Each motor needs a rating plate that can still be read after years in a packaging machine.

- It goes on the top face of a painted aluminium frame. The flat there is 46 mm wide between rounded edges.
- Along the motor, 69 mm are free from the frame's front edge to the cable outlet's gasket.
- The frame reaches about 95 °C. Expect wiping with cloths and some oil mist.
- It carries ratings, serial number and marks, and bears no load.
- It must not add noticeably to the motor's height or need holes in the frame.
- Quantity: 20,000 a year.

With no holes allowed in the frame, the plate has to be stuck on, and a film does that with the least height. I use self-adhesive polyester, 0.1 mm thick. The adhesive grade must be chosen for 95 °C.

The label is 44 × 24 mm. Across the motor that leaves 1 mm to each rounded edge, so no border hangs over a curve where it would start to peel. Along the motor it takes about a third of the free length, which leaves freedom in placing it. The corners have a 1 mm radius, because a sharp corner lifts first when wiped. A steel-rule die cuts the outline in one stroke.

The part in FreeCAD (millimetres):

```python
"""Label."""

import FreeCAD as App
import Part
from FreeCAD import Vector

LABEL_W = 44
LABEL_L = 24
LABEL_T = 0.1
LABEL_R = 1

label = Part.makeBox(LABEL_W, LABEL_L, LABEL_T, Vector(-LABEL_W / 2, -LABEL_L / 2, 0))
corners = [e for e in label.Edges if e.BoundBox.XLength < 0.01 and e.BoundBox.YLength < 0.01]

result = label.makeFillet(LABEL_R, corners)
Part.show(result)
```
